In a music box movement, this piece lets the winding arbor turn one way over a ratchet and drives the ratchet wheel when the arbor turns back. It sits on the arbor against a shoulder, which is the datum: there a 5 mm core has flats 4.2 mm apart. The wheel's face lies 1.45 mm below the datum and carries four teeth 0.45 mm high. Their straight faces stand on lines 2.38 mm from the axis and reach from 1 to 5.6 mm along them. The arbor can rise or sink 0.15 mm. The mainspring's coils lie 0.05 mm above the datum, in a bore of 17.08 mm, and need a floor. The drive torque is 39 N·mm, clockwise seen from above. Yearly need: 50,000, running in grease.

One stamping of 0.3 mm spring steel does both jobs: a 16.6 mm disc is the spring's floor, and two arms cut out of it are the pawls. The hole is 5.08 mm round with flats 4.28 mm apart, an easy slide on the arbor.

The arms lie 4 mm either side of the axis, 1 mm wide and 8 mm long, and dip 8°. Their ends come down 1.1 mm, almost to the wheel's face, and overlap the teeth by 0.42 mm. With the arbor fully risen, 0.27 mm is left.

Driving, each arm takes 39 / (2 × 4) = 4.9 N end on; even with pinned ends it would buckle only near 70 N. With the arbor fully down, a tooth lifts an arm by 0.58 mm, which strains it 1.5 × 0.3 × 0.58 / 8² = 0.4%, within what spring steel returns from.

Slots of 0.35 mm free the arms and end round behind the bend, where a sharp corner would start a crack.

The model, in CadQuery:

```python
"""Click. Z = 0 is the disc's underside; the arbor's shoulder, the datum, bears on its top, at Z = 0.3."""

import math

import cadquery as cq

CORE_D = 5
FLATS = 4.2
CLICK_T = 0.3
CLICK_D = 16.6
CLICK_BEND = 1.2
PAWL_X, PAWL_W, PAWL_ROOT, PAWL_L, PAWL_DIP, PAWL_SLOT = 4, 1, 5.8, 8, 8, 0.35


def half_turn(body):
    return body.rotate((0, 0, 0), (0, 0, 1), 180)


def click_plate():
    hole = (
        cq.Workplane("XY")
        .circle(CORE_D / 2 + 0.04)
        .extrude(CLICK_T)
        .intersect(cq.Workplane("XY").rect(FLATS + 0.08, CORE_D + 1).extrude(CLICK_T))
    )
    window = (
        cq.Workplane("XY")
        .center(PAWL_X, PAWL_ROOT - (PAWL_L + 0.8) / 2)
        .rect(PAWL_W + 2 * PAWL_SLOT, PAWL_L + 0.8)
        .extrude(CLICK_T)
        .edges("|Z")
        .fillet(0.2)
    )
    # the slots end round, behind the pawl's bend
    slots = (
        cq.Workplane("XY")
        .center(PAWL_X, PAWL_ROOT)
        .rarray(PAWL_W + PAWL_SLOT, 1, 2, 1)
        .slot2D(2 * PAWL_SLOT, PAWL_SLOT, 90)
        .extrude(CLICK_T)
    )
    plate = cq.Workplane("XY").circle(CLICK_D / 2).extrude(CLICK_T).cut(hole)
    for tool in (window, slots):
        plate = plate.cut(tool).cut(half_turn(tool))
    return plate


def bend_point(radius, angle):
    """The (y, z) of a point on the pawl's bend, angle degrees from its root."""
    a = math.radians(angle)
    return PAWL_ROOT - radius * math.sin(a), radius * math.cos(a) - CLICK_BEND


def click_pawl():
    """A pawl bent down out of the plate, drawn from the side."""
    dip = math.radians(PAWL_DIP)
    outer = CLICK_BEND + CLICK_T
    low = bend_point(CLICK_BEND, PAWL_DIP)
    high = bend_point(outer, PAWL_DIP)
    dy, dz = -PAWL_L * math.cos(dip), -PAWL_L * math.sin(dip)
    return (
        cq.Workplane("YZ", origin=(PAWL_X - PAWL_W / 2, 0, 0))
        .moveTo(PAWL_ROOT, 0)
        .threePointArc(bend_point(CLICK_BEND, PAWL_DIP / 2), low)
        .lineTo(low[0] + dy, low[1] + dz)
        .lineTo(high[0] + dy, high[1] + dz)
        .lineTo(*high)
        .threePointArc(bend_point(outer, PAWL_DIP / 2), (PAWL_ROOT, CLICK_T))
        .close()
        .extrude(PAWL_W)
    )


pawl = click_pawl()
result = click_plate().union(pawl).union(half_turn(pawl))
```
